- Front body of a C21 mains connector: guides it into the inlet and houses three spring contacts.
- Datum: front face, measuring back; x across, z up.
- Inlet: recess 29 x 21 mm, 20 mm deep, upper corners filled 7 mm at 45 degrees. Pins 2 mm thick: 5 mm wide at x ±6.5, z -4; 6 mm wide at x 0, z +4.
- Contacts, loaded from behind. About each pin's axis: leaves from 6.7 mm back, x -1 to 3.5, z ±1.9 at the tips, each spreading 0.4 mm. From 16 mm a fold of radius 2.4 mm centred at x -3. End at 27.5 mm. Pins drag each forwards with 10 N.
- A closing plate, 25.9 x 16.9 mm, fills 28.5 to 31 mm. It snaps in by barbs at top and bottom centre, 4 mm wide, 0.5 mm high.
- Rigid plastic is cast behind it; a soft grip starts at 22.5 mm. Neither bonds; cord pull 137 N. Stay within 30.5 x 21 mm there.
- Pins reach 155 °C; 250 V.
- 100,000 a year.

Pins at 155 °C call for a stiff, self-extinguishing plastic. I take PA6-GF30 V0, injection moulded; its life at that heat has to be tested.

The body is 28 x 20 mm at its root, 1 mm less than the recess each way, with 7.2 mm chamfers and 0.5 degrees of draft. Pockets of 7.4 x 5.1 mm let the leaves spread, then stop them. A groove for each fold starts only at 16 mm, so its end holds the contact against the pin's drag. Two bores core out thick corners.

A rim of 30 x 20.4 mm, 3.5 mm behind the grip's front edge, gives the soft plastic something to close round. Behind it a skirt of 29 x 20 mm has windows 20 x 5 mm at top and bottom, which the cast plastic fills. A tooth in each window catches a barb by 0.43 mm.

The barb lifts a bar 20 mm long and 1.4 mm thick by 0.4 mm. With its ends free to turn that strains it by 6 x 0.4 x 1.4 / 20² = 0.84%, and by more if they are held stiffly. That is the weak spot, so tooth and window run into the bar with 2 mm radii.

The part in CadQuery (millimetres):

```python
"""Nose."""

import math
import cadquery as cq

POLE_X, POLE_Z = 6.5, 4  # IEC 60320 C19 to C22: line and neutral 13 apart, earth 8 off
DRAFT = 0.5
SNUG = 0.1
FLOAT = 0.3
LEAD_IN, FUNNEL_L, FUNNEL = 0.4, 1.5, 20  # chamfer; length and angle of the pockets' mouths
SKIRT_H, SKIRT_WALL = 20, 1.5
SKIRT_W, SKIRT_R = 29, 4
NOSE_W, NOSE_H, NOSE_L = 28, 20, 22.5  # at the root
NOSE_CHAMFER, NOSE_R, CHAMFER_R, FACE_R = 7.2, 4.5, 2.5, 0.4
SLOT_W, EARTH_SLOT_W, SLOT_H, BORDER_W, BORDER_DEPTH = 6.3, 7.3, 2.7, 0.8, 0.1
FRONT_WALL, POCKET_W, POCKET_H = 3, 7.4, 5.1  # the pocket stops a leaf before it yields
RIM_W, RIM_H, RIM_Y, NOSE_END, NOSE_SKIRT_END = 30, 20.4, 26, 28.5, 36.5  # the overmould closes round this rim
HOLLOWS = [(-9, 2.4, 3.6), (8.2, 2.6, 4.5)]  # x, z, diameter
STRIP_T, BEND_R, FOLD_X = 0.8, 1.6, -3
BOX_Y = 16
FOLD_R = BEND_R + STRIP_T
CAP_T = 2.5
CAP_BACK = NOSE_END + CAP_T
BARB_W = 4
TOOTH_R = 2  # rounds the tooth and the window's ends into the bar that bends over the barb
CONTACT_AT = {"earth": (0, POLE_Z), "line": (POLE_X, -POLE_Z), "neutral": (-POLE_X, -POLE_Z)}  # x, z


def across(y, x=0, z=0):
    """The plane across an end at y; its normal points to the face."""
    return cq.Workplane("XZ", origin=(x, y, z))


def inset(start, end, taper):
    """How far a drafted wall moves in from start to end."""
    return abs(end - start) * math.tan(math.radians(taper))


def drafted_rect(start, end, width, height, taper, x=0, z=0):
    d = inset(start, end, taper)
    return (
        across(start, x, z)
        .rect(width, height)
        .workplane(offset=start - end)
        .rect(width - 2 * d, height - 2 * d)
        .loft(ruled=True)
    )


def drafted_circle(start, end, radius, taper, x=0, z=0):
    return (
        across(start, x, z)
        .circle(radius)
        .workplane(offset=start - end)
        .circle(radius - inset(start, end, taper))
        .loft(ruled=True)
    )


def drafted_rounded(start, end, width, height, radius, taper):
    d = inset(start, end, taper)
    first = cq.Sketch().rect(width, height).vertices().fillet(radius)
    last = cq.Sketch().rect(width - 2 * d, height - 2 * d).vertices().fillet(radius - d)
    return across(start).placeSketch(first, last.moved(cq.Location((0, 0, start - end)))).loft(ruled=True)


def windows():
    return (
        cq.Workplane("XY")
        .box(20, 2 * CAP_T, SKIRT_H)
        .translate((0, CAP_BACK, 0))
        # a tooth stays in each
        .cut(across(CAP_BACK + SNUG).rect(BARB_W, SKIRT_H).extrude(-CAP_T))
        .edges("|Z and >Y")
        .fillet(TOOTH_R)
    )


def nose_section(plane, y):
    """Draws the nose's drafted outline at y on the plane."""
    grow = (y - NOSE_L) * math.tan(math.radians(DRAFT))
    w, h = NOSE_W / 2 + grow, NOSE_H / 2 + grow
    c = NOSE_CHAMFER + (2 - math.sqrt(2)) * grow
    r = NOSE_R + grow
    t = (CHAMFER_R + grow) * math.tan(math.radians(22.5))  # from a chamfer's corner to the ends of its arc
    s = t / math.sqrt(2)
    return (
        plane.moveTo(r - w, -h)
        .lineTo(w - r, -h)
        .tangentArcPoint((w, r - h), relative=False)
        .lineTo(w, h - c - t)
        .tangentArcPoint((w - s, h - c + s), relative=False)
        .lineTo(w - c + s, h - s)
        .tangentArcPoint((w - c - t, h), relative=False)
        .lineTo(c - w + t, h)
        .tangentArcPoint((c - w - s, h - s), relative=False)
        .lineTo(s - w, h - c + s)
        .tangentArcPoint((-w, h - c - t), relative=False)
        .lineTo(-w, r - h)
        .tangentArcPoint((r - w, -h), relative=False)
        .close()
    )


def nose_outside():
    face = nose_section(across(0), 0)
    return (
        nose_section(face.workplane(offset=-RIM_Y), RIM_Y)
        .loft(ruled=True)
        .faces("<Y")
        .edges()
        .fillet(FACE_R)
        .union(drafted_rounded(NOSE_END, RIM_Y, RIM_W, RIM_H, NOSE_R, DRAFT))
        .union(drafted_rounded(NOSE_END, NOSE_SKIRT_END, SKIRT_W, SKIRT_H, SKIRT_R, DRAFT))
    )


def make_nose():
    skirt_room = drafted_rounded(
        NOSE_END,
        NOSE_SKIRT_END,
        SKIRT_W - 2 * SKIRT_WALL,
        SKIRT_H - 2 * SKIRT_WALL,
        SKIRT_R - SKIRT_WALL,
        -DRAFT,
    )
    nose = nose_outside().cut(skirt_room)
    nose = nose.newObject(nose.faces(">Y").val().innerWires()).edges().chamfer(LEAD_IN)
    nose = nose.cut(windows())
    for (x, z), width in zip(CONTACT_AT.values(), (EARTH_SLOT_W, SLOT_W, SLOT_W)):
        # Slot in a sunken border, pocket for the leaves, and a groove whose end holds the contact's fold back
        nose = (
            nose.cut(across(0, x, z).rect(width + 2 * BORDER_W, SLOT_H + 2 * BORDER_W).extrude(-BORDER_DEPTH))
            .cut(across(0, x, z).rect(width, SLOT_H).extrude(-FRONT_WALL))
            .cut(drafted_rect(FRONT_WALL, NOSE_END, POCKET_W, POCKET_H, -DRAFT, x, z))
            .cut(drafted_circle(BOX_Y, NOSE_END, FOLD_R + FLOAT / 2, -DRAFT, x + FOLD_X, z))
        )
        # Lead-in at the mouth
        mouth = NOSE_END - FUNNEL_L
        nose = nose.cut(drafted_rect(mouth, NOSE_END, POCKET_W, POCKET_H, -FUNNEL, x, z)).cut(
            drafted_circle(mouth, NOSE_END, FOLD_R, -FUNNEL, x + FOLD_X, z)
        )
    # Two bores core out the thick corners
    for x, z, diameter in HOLLOWS:
        nose = nose.cut(drafted_circle(NOSE_END, FRONT_WALL, diameter / 2, DRAFT, x, z))
    return nose


result = make_nose()
```
